A toothed belt drives our grinder's table, under the deck in the wet room. Design the left wall of its tunnel, which stays on the gearbox cradle during a belt change.

Sizes are from the small pulley's axis and down from the deck:
- Cradle: left face 58 mm left of the axis, reaching 50 mm to front and back. It has M5 threads 39 mm before and behind the axis, 50 mm down.
- Belt: 57 to 87 mm down. Its back runs 55.6 mm left of the axis at 92 mm in front, and nearer the axis further back. The gear motor's flange starts at 88 mm.
- Belt guard: its back is 95.6 mm in front, with a mouth 130 mm wide, open from 92 mm down upward.
- Bearing flange: hangs 17 mm down. In the wall's plane its edge is 80.7 mm in front.

The cradle slides 5 mm either way to tension the belt, and the wall moves with it. It carries only itself. 180 a year.

This is a flat cover that must dodge its neighbours while it slides. I cut it by laser from 1.5 mm stainless 304, which needs no paint in the wet room. Two 5.5 mm holes match the cradle's threads.

The main part is 139 mm long and 59 mm high, from 28 to 87 mm down. It covers the belt's full width, ends 1 mm above the motor's flange and passes 11 mm under the bearing flange.

Its front end lies 92 mm before the axis, 3.6 mm short of the belt guard. When the belt is slackened by 5 mm, the wall slides into the guard's mouth, with 5.5 mm to spare at the side. The tight belt passes 2.4 mm inside this front end. A slack one can rub there, so tension it before the table runs.

In front of the cradle an ear 22 mm wide rises to 3 mm below the deck and closes part of the gap there. It starts 73 mm before the axis, 7.7 mm from the bearing flange, so the 5 mm of travel still leaves 2.7 mm.

The model, in build123d:

```python
"""Tunnel wall. The tunnel's left wall, above the motor. It stays on the cradle for a belt change.

x = 0 is the cradle's left face, y = 0 the small pulley's axis with the front toward -y, and z = 0 the wall's lower edge, 87 mm below the deck; z points up.
PULLEY_Z, TUNNEL_TOP, TUNNEL_WALL_Z and the screws' level are heights above the floor, where the deck's underside is at 910.
"""

from build123d import *

def grid(us, vs):
    """Every pair of the two rows of coordinates."""
    return [(u, v) for u in us for v in vs]


def both(u):
    return (-u, u)


CLEAR = {3: 3.4, 4: 4.5, 5: 5.5, 6: 6.6, 8: 9, 10: 11, 16: 17.5}
INOX = 1.5  # stainless sheet
PULLEY_Z = 820
CRADLE_D = 100
TUNNEL_Y = (-92, 47)
TUNNEL_TOP = 882
TUNNEL_EAR = (22, 25)
TUNNEL_SCREWS = grid(both(39), [860])
TUNNEL_WALL_Z = PULLEY_Z + 3
TUNNEL_FLOOR_END = -CRADLE_D / 2 - 1
CUT = Mode.SUBTRACT
WAY = {"X": Vector(1, 0, 0), "Y": Vector(0, 1, 0), "Z": Vector(0, 0, 1)}
ORIGIN = [(0, 0)]


def shift(places, u=0, v=0):
    return [(a + u, b + v) for a, b in places]


def point(axis, level, place):
    u, v = place
    return Vector({"X": (level, u, v), "Y": (u, level, v), "Z": (u, v, level)}[axis])


def block(xs, ys, zs, mode=Mode.ADD):
    with Locations((sum(xs) / 2, sum(ys) / 2, sum(zs) / 2)):
        Box(*(abs(b - a) for a, b in (xs, ys, zs)), mode=mode)


def boss(d, axis, span, places=ORIGIN, mode=Mode.ADD):
    with Locations(*[Plane(point(axis, sum(span) / 2, p), z_dir=WAY[axis]).location for p in places]):
        Cylinder(d / 2, abs(span[1] - span[0]), mode=mode)


def drill(d, axis, span, places=ORIGIN):
    boss(d, axis, span, places, CUT)


height, through = TUNNEL_TOP - TUNNEL_WALL_Z, (-INOX, 0)
with BuildPart() as wall:
    block(through, TUNNEL_Y, (0, height))
    block(through, (TUNNEL_FLOOR_END - TUNNEL_EAR[0], TUNNEL_FLOOR_END), (0, height + TUNNEL_EAR[1]))
    fillet(wall.edges().filter_by(Axis.X), 2)
    drill(CLEAR[5], "X", through, shift(TUNNEL_SCREWS, 0, -TUNNEL_WALL_Z))

result = wall.part
```
